- A red field that shows at a glance where a robot's stop button and three push buttons are. It lies on a black plastic panel, 6 mm thick at that place.
- Datum: the stop button's axis; x to the right, y up the panel.
- The other buttons stand at (10, 40), (44, 40) and (40, 2). All fit standard 22 mm holes. The stop's collar is 36 mm across, the others' 28. The stop is an emergency stop, with a red head 34 mm across over its yellow collar. The button at (40, 2) is an ordinary halt button with a red cap.
- Each has 16 mm of thread and a 5 mm ring nut behind the panel.
- To the left, a screen's frame ends at x = -72. To the right, the flat part of the panel ends at x = 72.
- The panel's lower right edge is an arc of 116.5 mm radius about (4, 74).
- Hands and cleaning cloths touch it daily.
- 150 a year.

The buttons can hold this plate themselves: their collars and ring nuts clamp it to the panel, so it needs no screws or glue. Their thread limits its thickness. Panel, plate and nut come to 6 + 2 + 5 = 13 of 16 mm, so I use 2 mm sheet.

Aluminium 5052 doesn't rust where a collar scratches the paint. The blank is laser-cut and powder coated signal yellow, RAL 1003.

The coat is yellow all over, though the brief asks for red. The stop's red head leaves only 1 mm of its yellow collar to be seen all round, so on a red field it would be hard to find in an emergency; ISO 13850 wants yellow behind it. The plate adds at least 4 mm beside the collar, so the head has 5 mm of yellow or more all round. Yellow also stands out from the black panel, so the field still shows at a glance where the buttons are. But it isn't the brief's red, and I report that to the lead engineer.

The halt button's red cap doesn't suit this plate: red on yellow marks an emergency stop, and someone in danger could press the wrong button. I ask the buttons' designer for a black cap there; the plate must not be fitted with the red one.

It reaches from x = -22 to 67 and from y = -22 to 60. That leaves 4 mm beside the stop's collar and 5 mm to the end of the flat. A square lower right corner would come within 2 mm of the panel's round edge, so I cut it off at a slant, which leaves 8 mm. The corners are rounded by 6 and 8 mm for the hands. The four holes are 22.3 mm, with at least 11 mm of metal between them.

The part in FreeCAD (millimetres):

```python
"""Button plate. The brief's datum, the stop button's axis, stands at (98, -98) here; the plate's back lies at z = 0."""

import FreeCAD as App
import Part
from FreeCAD import Vector

BUTTON_HOLE, STOP_AT, BUTTONS_AT = 22.3, (98, -98), [(108, -58), (142, -58), (138, -96)]  # IEC 60947-5-1, 22 mm
BUTTON_PLATE, BUTTON_PLATE_T = [(76, -38, 6), (76, -120, 6), (152, -120, 8), (165, -100, 8), (165, -38, 6)], 2


def slab(corners, t):
    """A plate through corners (x, y, radius)."""
    points = [Vector(x, y, 0) for x, y, r in corners]
    solid = Part.Face(Part.makePolygon(points + points[:1])).extrude(Vector(0, 0, t))
    for x, y, r in corners:
        middle = Vector(x, y, t / 2)
        solid = solid.makeFillet(r, [e for e in solid.Edges if e.CenterOfMass.distanceToPoint(middle) < 1e-4])
    return solid


def holes(solid, d, starts, depth):
    return solid.cut([Part.makeCylinder(d / 2, depth, Vector(x, y, 0)) for x, y in starts])


# powder coated yellow, as the ground behind an emergency stop
plate = slab(BUTTON_PLATE, BUTTON_PLATE_T)
plate = holes(plate, BUTTON_HOLE, [STOP_AT, *BUTTONS_AT], BUTTON_PLATE_T)

result = plate
Part.show(result)
```
